- Robot elbow: carries the elbow drive and the forearm's roll drive.
- Datum: elbow axis and the forearm's middle plane.
- Elbow reducer: seat 120 mm to the arm's side, 202 mm spigot, twelve M10 x 40 on 222 mm through a 20 mm flange. Its motor: flange face 18 mm to the other side, 95 mm pilot, four M8 on 130.
- Roll axis: 100 mm above the elbow axis. Its 190 mm gear case seats 245 mm ahead, with eleven M8, two M5 and a 6 mm dowel on 170.
- The roll motor, 60 mm square, reaches back inside, 53 mm above the roll axis. It must come out with the forearm mounted.
- A 42.5 mm cable conduit ends on the arm's side, 80 ahead and 193 up, in a flanged gland: 36 mm bore, four M5 on 45 x 45.
- A valve box sits on top: four M8 on 110 x 80.
- Covers: at the rear, four M5, 91 high and 150 wide; over the elbow motor, four M5 on 216 mm. M10 x 1 plugs close the grease vent and the driver's holes.
- Peak torque 1,960 N m; IP40; 300 a year.

Two drives cross here at right angles, with cables between them, so the housing is a drum for the elbow drive joined to a box for the roll drive. One cored A356 sand casting makes both, with side walls of about 8 mm, parted on the middle plane. Each side draws, save behind the reducer's ring: with a radius of 133 mm against the drum's 113 it overhangs by 20 mm, so an outside core must shape the drum's rear and underside there.

The reducer's seat and the motor's face lie on one axis inside the drum. The twelve M10 screws get 20 mm of thread, two diameters, as aluminium needs. At peak torque each carries only 1,960 / 0.111 / 12 = 1.5 kN.

The roll gear case sits in a bore 5 mm deep, which centres it. Behind it a notched opening lets the motor pass. The motor leaves through a rear window 76 mm high and 136 wide; two holes below the window lead a driver to its lower screws. The valve box stands on two raised pads, so only those are milled.

The part in build123d (millimetres):

```python
"""Elbow housing. J2, J3 and J4 are the shoulder, elbow and roll axes; the origin is on J3, x points ahead and -y to the arm."""

import math
from collections import namedtuple
from functools import cache
from build123d import *

ARM_L = 730  # J2 to J3
ROLL_Z = 100  # J3 to the J4 line
FORE_L = 1020  # J3 to the wrist centre
STOCK = 3  # machining stock on castings
DRAFT = 1.5
LEAD = 0.8  # lead-in chamfer of pilots and seats
PITCH = {3: 0.5, 4: 0.7, 5: 0.8, 6: 1, 8: 1.25, 10: 1.5, 12: 1.75, 16: 2}
TAP_DRILL = {3: 2.5, 4: 3.3, 5: 4.2, 6: 5, 8: 6.8, 10: 8.5, 12: 10.2, 16: 14}
CLEAR = {3: 3.4, 4: 4.5, 5: 5.5, 6: 6.6, 8: 9, 10: 11, 12: 13.5}


def ring(d, count, start=0):
    """Places on a bolt circle."""
    return [polar(d / 2, start + 360 * k / count) for k in range(count)]


def polar(r, angle, centre=(0, 0)):
    return centre[0] + r * math.cos(math.radians(angle)), centre[1] + r * math.sin(math.radians(angle))


def corners(a, b, centre=(0, 0)):
    return [(centre[0] + u * a / 2, centre[1] + v * b / 2) for u, v in ((1, 1), (-1, 1), (-1, -1), (1, -1))]


def near(y, x=0, z=0):
    """A face that looks toward -y; its first axis points up."""
    return Plane((x, y, z), x_dir=(0, 0, 1), z_dir=(0, -1, 0))


def far(y, x=0, z=0):
    return Plane((x, y, z), x_dir=(0, 0, 1), z_dir=(0, 1, 0))


def front(x, y=0, z=0):
    return Plane((x, y, z), x_dir=(0, 0, 1), z_dir=(1, 0, 0))


def rear(x, y=0, z=0):
    return Plane((x, y, z), x_dir=(0, 0, 1), z_dir=(-1, 0, 0))


def top(z, x=0, y=0):
    return Plane((x, y, z), x_dir=(1, 0, 0), z_dir=(0, 0, 1))


def under(z, x=0, y=0):
    return Plane((x, y, z), x_dir=(1, 0, 0), z_dir=(0, 0, -1))


def radial(angle, r, z):
    return Plane((*polar(r, angle), z), x_dir=(0, 0, 1), z_dir=(*polar(1, angle), 0))


CENTRE = [(0, 0)]
Bolts = namedtuple("Bolts", "m length places")
Dowels = namedtuple("Dowels", "d length held places")  # held: the length that is pressed in
Motor = namedtuple("Motor", "square pilot pilot_h pcd m flange shaft shaft_l key key_l end_m stator brake encoder cord plug")
J3_MOTOR = Motor(110, 95, 5, 130, 8, 12, 19, 55, 6, 32, 6, 143, 42, 30, 98, 23)
WRIST_MOTOR = Motor(60, 50, 3, 70, 5, 8, 14, 30, 5, 16, 5, 72, 27, 20, 50, None)
Cycloid = namedtuple("Cycloid", "od flange sunk nose spigot spigot_l out out_z bore ratio")
J3_GEAR = Cycloid(240, 20, 0, 37, 202, 35, 176, 45, 38, 121)
J4_GEAR = Cycloid(190, 46, 10, 46, 150, 6, 130, 52, 34, 36.57)
J3_CASE = Bolts(10, 40, ring(222, 12, 15))
J4_CASE = Bolts(8, 100, ring(170, 12)[1:])  # the motor stands where the twelfth would
BASE_H = 172
BASE_R = 123
DECK_Z = 222
DECK_R = 132
RING_Y = -150
J3_MOTOR_WALL = 27
CONDUIT_BORE = 36
GLAND_PAD = 60
GLAND_BOLTS = Bolts(5, 16, corners(45, 45))
PLUG_M = 10
CORD, CORD_SQUEEZE, CORD_OUT, CORD_GROOVE = 2, 0.45, 2.5, 2.6  # O-rings lie this far outside a pilot
ARM_HEAD_R = 118
ARM_PART_Y = -192
ARM_LUG = (28, 12)
ELBOW_W, ELBOW_TOP, ELBOW_REAR, ELBOW_FRONT, ELBOW_WALL, ELBOW_EDGE = 204, 245, 25, 250, 8, 16
ELBOW_BROW, ELBOW_CHIN, DRUM_R, DRUM_BORE_R = (214, 196), (209, -39), 112, 108
J3_RING_R, J3_SEAT_Y, J3_MOTOR_Y, J3_RIM_Y, J3_RIM_R = 133, -120, 18, 106, 117
J3_MOTOR_TURN, J3_LEAD_R, J3_LEAD_D = 45, 78, 30
J3_VENT, J3_VENT_SPOT, J3_VENT_WALL = rear(-111, -77), 16, 21  # lets the air out while J3 is filled through the arm
J4_SEAT_X, J4_BOSS_R, J4_WALL_X, J4_OPENING, J4_NOTCH = 245, 103, 219, 124, (88, 68)
ELBOW_GLAND = (80, 193)
REAR_Z = 191
REAR_COVER = (108, 172)
REAR_WINDOW = (76, 136)
REAR_BOLTS = Bolts(5, 16, corners(91, 150))
PAD_X, PAD_Z, PAD_BOLTS = 111, 250, Bolts(8, 12, corners(110, 80))
HOOD_BOLTS = Bolts(5, 16, ring(216, 4))
HOOD_THREAD = 14.5
J4_MODULE = 1
J4_PINION = 38
J4_WHEEL = 68
J4_MOTOR_Z = J4_MODULE * (J4_PINION + J4_WHEEL) / 2
CASE_L = 45
CASE_BOLTS = Bolts(5, 25, [polar(85, 105), polar(85, -105)])
CASE_DOWEL = Dowels(6, 16, 8, [polar(85, 165)])
ROOT_D = 186
FORK_R = 78
CHEEK_Y = 61
WRIST_R = 72
J6_D = 116
TOOL_SKIRT = 84
MARK_D, MARK_DEPTH, J4_MARK, J6_MARK = 4, 6, 15, 22.5
ZERO_MARKS = {"Base": far(BASE_R, z=BASE_H - 9), "Turret": far(DECK_R, z=DECK_Z + 10),
              "Upper arm": top(ARM_L + ARM_HEAD_R + ARM_LUG[1], y=ARM_PART_Y + 5), "Elbow housing": top(J3_RING_R - 1, y=RING_Y + 8),
              "Gear case": radial(J4_MARK, J4_GEAR.od / 2, CASE_L - 6), "Roll flange": radial(J4_MARK, ROOT_D / 2, 10),
              "Wrist fork": top(FORK_R, FORE_L, CHEEK_Y + 9), "Wrist body": top(WRIST_R, y=24),
              "J6 housing": radial(J6_MARK, J6_D / 2, 46), "Tool flange": radial(J6_MARK, TOOL_SKIRT / 2, 7)}
UP, DOWN = (Align.CENTER, Align.CENTER, Align.MIN), (Align.CENTER, Align.CENTER, Align.MAX)


def sink(on, places, d, depth, above=0):
    """Flat-bottomed holes into a face; above clears what stands over it."""
    with Locations(on.offset(above)):
        with Locations(*places):
            Cylinder(d / 2, depth + above, align=DOWN, mode=Mode.SUBTRACT)


def boss(on, places, d, height):
    with Locations(on):
        with Locations(*places):
            Cylinder(d / 2, height, align=UP)


def tapped(on, places, m, depth):
    """Blind threads, drilled three pitches deeper."""
    sink(on, places, m, depth)
    sink(on, places, TAP_DRILL[m], depth + 3 * PITCH[m])


def dowel_seats(on, dowels, depth=0):
    """Reamed, and one deeper than the dowel goes: as far as it is held, if no depth is given."""
    sink(on, dowels.places, dowels.d, (depth or dowels.held) + 1)


def proud(dowels):
    return dowels.length - dowels.held


def zero_mark(piece):
    sink(ZERO_MARKS[piece], CENTRE, MARK_D, MARK_DEPTH, above=2)


def turned(profile, on=Plane.XY, mode=Mode.ADD, round_by=None):
    """Revolves a profile of (radius, height) about the face's normal; round_by gives corners their radii."""
    with BuildSketch() as half:
        Polygon(*profile, align=None)
        for corner, radius in (round_by or {}).items():
            fillet(half.vertices().sort_by_distance((*profile[corner], 0))[0], radius)
    revolve(Plane(on.origin, on.x_dir, -on.y_dir) * half.sketch, Axis(on.origin, on.z_dir), mode=mode)


def seat(on, d, depth, lead=LEAD):
    """A pilot bore with its lead-in."""
    turned([(0, 0), (d / 2 + lead, 0), (d / 2, -lead), (d / 2, -depth), (0, -depth)], on, Mode.SUBTRACT)


def cord_groove(on, pilot):
    r, half, depth = pilot / 2 + CORD_OUT, CORD_GROOVE / 2, CORD - CORD_SQUEEZE
    turned([(r - half, 0), (r + half, 0), (r + half, -depth), (r - half, -depth)], on, Mode.SUBTRACT)


def faced(on, size, height=12):
    """Takes the stock off a face: a circle or a rectangle."""
    with Locations(on):
        if isinstance(size, tuple):
            Box(*size, height, align=UP, mode=Mode.SUBTRACT)
        else:
            Cylinder(size / 2, height, align=UP, mode=Mode.SUBTRACT)


def blend(builder, radius):
    """Rounds the corners where the last feature meets the rest."""
    fillet(builder.edges(Select.NEW), radius)


def block(on, size, height, radius, mode=Mode.ADD, draft=0):
    """A rounded rectangle that rises from a face."""
    with BuildSketch() as outline:
        RectangleRounded(*size, radius)
    extrude(on * outline.sketch, height, dir=on.z_dir, taper=draft, mode=mode)


def slab(outline, on, height, edge=0, draft=DRAFT):
    """A drafted body that rises from the parting, with its far edge rounded."""
    with BuildPart() as part:
        extrude(on * outline, height, dir=on.z_dir, taper=draft)
        if edge:
            fillet(part.faces().sort_by(Axis(on.origin, on.z_dir))[-1].edges(), edge)
    return part.part


def leaning(parting, size, reach):
    """A box about a parting, whose four sides lean in by the draft both ways."""
    with BuildSketch() as outline:
        Rectangle(*size)
    return slab(outline.sketch, parting, reach) + slab(outline.sketch, Plane(parting.origin, parting.x_dir, -parting.z_dir), reach)


def pad(on, size, back, stock=5):
    """A pad with stock on its face, cast across a parting along the face's first axis; size is a diameter or (length, width, corner radius)."""
    length, reach = (size[0], size[1] / 2 + 1) if isinstance(size, tuple) else (size + 20, size / 2 + 1)
    with BuildPart() as part:
        add(leaning(Plane(on.origin + on.z_dir * (stock - back - 10) / 2, on.x_dir, on.y_dir), (length, back + stock + 10), reach))
        with BuildSketch(on.offset(-back)):
            RectangleRounded(length + 1, *size[1:]) if isinstance(size, tuple) else Circle(size / 2)
        extrude(amount=back + stock + 1, mode=Mode.INTERSECT)
    return part.part


def side(y, way=-1):
    """A face for side outlines in (x, z) that rise toward -y; toward +y they are mirrored first."""
    return Plane((0, y, 0), x_dir=(-way, 0, 0), z_dir=(0, way, 0))


def flipped(outline):
    return outline.mirror(Plane.YZ)


def motor_holes(motor):
    return ring(motor.pcd, 4, 45)


def motor_seat(on, motor, depth, lead=LEAD):
    """Pilot bore and four threads for a servo motor's flange."""
    seat(on, motor.pilot, depth, lead)
    tapped(on, motor_holes(motor), motor.m, 2 * motor.m)


ELBOW_GLAND_Y = -ELBOW_W / 2 - STOCK
ELBOW_GLAND_SEAT = near(ELBOW_GLAND_Y, *ELBOW_GLAND)
J3_MOTOR_FACE = far(J3_MOTOR_Y).rotated((0, J3_MOTOR_TURN, 0))
J4_ACCESS, J4_ACCESS_HOLES, J4_ACCESS_WALL = rear(ELBOW_REAR + 3, z=ROLL_Z + J4_MOTOR_Z), motor_holes(WRIST_MOTOR)[1:3], 15


@cache
def elbow_shape():
    half = ELBOW_W / 2
    with BuildSketch() as outline:
        Polygon((ELBOW_REAR + 2, -60), (ELBOW_REAR + 10, -103), ELBOW_CHIN, (ELBOW_FRONT - 3, 2), (ELBOW_FRONT - 3, ELBOW_BROW[1]), (ELBOW_BROW[0], ELBOW_TOP), (ELBOW_REAR + 2, ELBOW_TOP), align=None)
        fillet(outline.vertices(), ELBOW_EDGE + 5)
    with BuildPart() as elbow:
        add(slab(outline.sketch, side(0), half, ELBOW_EDGE))
        add(slab(flipped(outline.sketch), side(0, 1), half, ELBOW_EDGE))
        # the J3 drum: reducer ring on the arm's side, motor rim on the other
        turned([(0, RING_Y - STOCK), (J3_RING_R - 1, RING_Y - STOCK), (J3_RING_R, -94), (DRUM_R + 1, -76), (DRUM_R + 6, -1), (DRUM_R + 6, 1), (J3_RIM_R - 1, J3_RIM_Y + STOCK), (0, J3_RIM_Y + STOCK)], far(0), round_by={2: 8, 3: 12})
        blend(elbow, 6)
        add(pad(front(ELBOW_FRONT, z=ROLL_Z), 2 * J4_BOSS_R, 30))
        add(pad(rear(ELBOW_REAR, z=REAR_Z), (REAR_COVER[0] + 3, REAR_COVER[1], 14), 24))
        for x in {x for x, _ in PAD_BOLTS.places}:
            add(pad(top(PAD_Z, PAD_X + x), (28, 110, 6), PAD_Z - ELBOW_TOP + 12, 4))
            blend(elbow, 3)
        block(ELBOW_GLAND_SEAT.offset(-9), (GLAND_PAD + 1,) * 2, 9 + STOCK, 8, draft=DRAFT)
        blend(elbow, 3)
        turned([(0, -160), (J3_GEAR.spigot / 2 - 2, -160), (J3_GEAR.spigot / 2 - 5, -72), (J3_MOTOR.pilot / 2 + 3, -52), (J3_MOTOR.pilot / 2 + 1, -8),
                (J3_MOTOR.pilot / 2 - STOCK, -6), (J3_MOTOR.pilot / 2 - 4, 0), (J3_MOTOR.pilot / 2 - STOCK, J3_MOTOR_Y + STOCK), (DRUM_BORE_R - 3, J3_MOTOR_Y + STOCK), (DRUM_BORE_R, 120), (0, 120)], far(0), Mode.SUBTRACT, {2: 8, 3: 8, 8: 5})
        for u, v in HOOD_BOLTS.places:
            turned([(0, J3_MOTOR_Y), (9, J3_MOTOR_Y), (7, J3_RIM_Y + STOCK), (0, J3_RIM_Y + STOCK)], far(0, v, u))
            blend(elbow, 2.5)
    return elbow.part


@cache
def elbow_room():
    half, wall = ELBOW_W / 2 - ELBOW_WALL, ELBOW_WALL + 2
    with BuildPart() as room:
        with BuildSketch(Plane.XZ) as outline:
            Polygon((ELBOW_REAR + 18, -88), (ELBOW_CHIN[0] - 6, ELBOW_CHIN[1] + wall), (J4_WALL_X, -8), (J4_WALL_X, ELBOW_BROW[1]), (ELBOW_BROW[0] - 8, ELBOW_TOP - wall), (ELBOW_REAR + 18, ELBOW_TOP - wall), align=None)
            fillet(outline.vertices(), 10)
        extrude(amount=half, both=True)
        fillet([*room.faces().sort_by(Axis.Y)[0].edges(), *room.faces().sort_by(Axis.Y)[-1].edges()], 8)
        boss(far(-60), CENTRE, 2 * (DRUM_R - 6), 60)
        turned([(0, -110), (J3_GEAR.spigot / 2 + 16, -110), (J3_GEAR.spigot / 2 + 6, -64), (J3_MOTOR.pilot / 2 + 10, -44), (J3_MOTOR.pilot / 2 + 10, -4), (DRUM_BORE_R + 9, -4), (DRUM_BORE_R + 10, 110), (0, 110)],
               far(0), Mode.SUBTRACT, {2: 10, 3: 8, 4: 6, 5: 8})
        for x in {x for x, _ in PAD_BOLTS.places}:
            block(under(ELBOW_TOP, PAD_X + x), (24, 108), 20, 6, Mode.SUBTRACT)
        block(rear(ELBOW_REAR + 30, z=REAR_Z), REAR_WINDOW, 30 + STOCK, 10)
        boss(front(J4_WALL_X - 10, z=ROLL_Z), CENTRE, J4_OPENING, 50)
        block(front(J4_WALL_X - 10, z=ROLL_Z + J4_NOTCH[0] / 2), J4_NOTCH, 50, 6)
    return room.part


with BuildPart() as elbow:
    add(elbow_shape())
    add(elbow_room(), mode=Mode.SUBTRACT)
    # J3 reducer, its vent and the conduit gland
    faced(near(RING_Y), 2 * J3_RING_R + 2)
    sink(near(RING_Y), CENTRE, J3_GEAR.od + 4, J3_SEAT_Y - RING_Y)
    seat(near(J3_SEAT_Y), J3_GEAR.spigot, J3_GEAR.spigot_l + 2)
    tapped(near(J3_SEAT_Y), J3_CASE.places, J3_CASE.m, 23)
    sink(J3_VENT, CENTRE, J3_VENT_SPOT, 0, above=20)
    sink(J3_VENT, CENTRE, PLUG_M, J3_VENT_WALL)
    zero_mark("Elbow housing")
    faced(ELBOW_GLAND_SEAT, (GLAND_PAD + 4,) * 2, STOCK + 1)
    sink(ELBOW_GLAND_SEAT, CENTRE, CONDUIT_BORE, ELBOW_WALL + STOCK + 1)
    sink(ELBOW_GLAND_SEAT, GLAND_BOLTS.places, CLEAR[GLAND_BOLTS.m], ELBOW_WALL + STOCK + 1)
    # J3 motor and its cover
    faced(far(J3_RIM_Y), 2 * J3_RIM_R + 2)
    faced(far(J3_MOTOR_Y), 160, 5)
    motor_seat(J3_MOTOR_FACE, J3_MOTOR, J3_MOTOR_WALL)
    cord_groove(J3_MOTOR_FACE, J3_MOTOR.cord)
    sink(J3_MOTOR_FACE, [(J3_LEAD_R, 0)], J3_LEAD_D, 24, above=8)
    tapped(far(J3_RIM_Y), HOOD_BOLTS.places, HOOD_BOLTS.m, HOOD_THREAD)
    # J4 gear case, rear cover and accessory pad
    faced(front(ELBOW_FRONT, z=ROLL_Z), 2 * J4_BOSS_R + 2)
    seat(front(ELBOW_FRONT, z=ROLL_Z), J4_GEAR.od, ELBOW_FRONT - J4_SEAT_X)
    sink(front(J4_SEAT_X, z=ROLL_Z), J4_CASE.places, J4_CASE.m, J4_SEAT_X - J4_WALL_X + 1)
    tapped(front(J4_SEAT_X, z=ROLL_Z), CASE_BOLTS.places, CASE_BOLTS.m, 13)
    dowel_seats(front(J4_SEAT_X, z=ROLL_Z), CASE_DOWEL, proud(CASE_DOWEL))
    sink(J4_ACCESS, J4_ACCESS_HOLES, PLUG_M, J4_ACCESS_WALL + 1, above=2)
    faced(rear(ELBOW_REAR, z=REAR_Z), (REAR_COVER[0] + 4, REAR_COVER[1] + 1), 6)
    tapped(rear(ELBOW_REAR, z=REAR_Z), REAR_BOLTS.places, REAR_BOLTS.m, 11)
    faced(top(PAD_Z, PAD_X), (160, 130))
    tapped(top(PAD_Z, PAD_X), PAD_BOLTS.places, PAD_BOLTS.m, 12)

result = elbow.part
```
